The stand of a laboratory hotplate is one upright rod, and this part fixes it to the top of the case. Datum: the rod's axis and the case's top face.

The rod is 7 mm across. Its foot steps down to an M5 x 0.8 thread, 10 mm long, and the step must sit 3 mm above the case. The case has a 10.5 mm hole through 4 mm of steel, open to a spanner from below. The rod's top is 318 mm above the case and may be pushed sideways with 10 N.

Users swing a clamp round the rod, which must not unscrew it. The hot plate's rim passes 9.9 mm from the axis, so stay within that. Splashes are common. 3,000 a year.

The push is small but its lever is long: 10 N x 318 mm = 3.2 N·m. A thread alone should not take that, so the rod's plain 7 mm part sits in a socket 9 mm deep and 7.1 mm wide, and the M5 thread below mainly holds it down.

The boss is turned from 16 mm hexagon bar, in free-cutting steel, nickel plated against splashes. The hexagon lets a spanner hold it while the nut is tightened, and its corners reach 9.2 mm, inside the 9.9 mm allowed. Below the hexagon an M10 x 1 stem, 13 mm long with its relief, passes the 4 mm of steel with room for a lock washer and a thin nut.

The weakest section is the thread relief, 8.6 mm outside and 5 mm inside. There the push gives 3,180 / 55 = 58 MPa, which is low for steel. An M4 set screw, 7.5 mm up, bears on the rod and keeps it from unscrewing.

The part in FreeCAD (millimetres):

```python
"""Rod boss. A hexagon, which a spanner holds while its nut is tightened."""

import math

import FreeCAD as App
import Part
from FreeCAD import Vector

THREAD_D = 5
RELIEF_W = 2
BOSS_AF, BOSS_H, BOSS_SOCKET, BOSS_BORE, BOSS_CHAMFER = 16, 12, 9, 7.1, 1.2
BOSS_THREAD_D = 10
BOSS_THREAD_L = 13
BOSS_RELIEF_D = 8.6
BOSS_SCREW_D = 4
BOSS_SCREW_Z = 7.5


def turned(*profile):
    """Revolves a closed (radius, z) profile about z."""
    points = [Vector(r, 0, z) for r, z in profile]
    face = Part.Face(Part.makePolygon(points + points[:1]))
    return face.revolve(Vector(0, 0, 0), Vector(0, 0, 1), 360)


flat, t, relief = BOSS_AF / 2, BOSS_THREAD_D / 2, BOSS_RELIEF_D / 2
seat, end = BOSS_H - BOSS_SOCKET, -BOSS_THREAD_L
corner = flat / math.cos(math.pi / 6)
corners = [Vector(corner * math.cos(i * math.pi / 3), corner * math.sin(i * math.pi / 3), end) for i in range(6)]
hexagon = Part.Face(Part.makePolygon(corners + corners[:1])).extrude(Vector(0, 0, BOSS_H - end))
boss = hexagon.common(
    turned((THREAD_D / 2, end), (t - 0.7, end), (t, end + 0.7), (t, -RELIEF_W), (relief, -RELIEF_W), (relief, 0), (flat + 1.5, 0),
           (flat + 1.5, BOSS_H - BOSS_CHAMFER), (flat - 0.5, BOSS_H), (BOSS_BORE / 2, BOSS_H), (BOSS_BORE / 2, seat), (THREAD_D / 2, seat))
)
# its set screw keeps the upright from unscrewing
screw = Part.makeCylinder(BOSS_SCREW_D / 2, BOSS_AF, Vector(0, 0, BOSS_SCREW_Z), Vector(0, 1, 0))

result = boss.cut(screw)
Part.show(result)
```
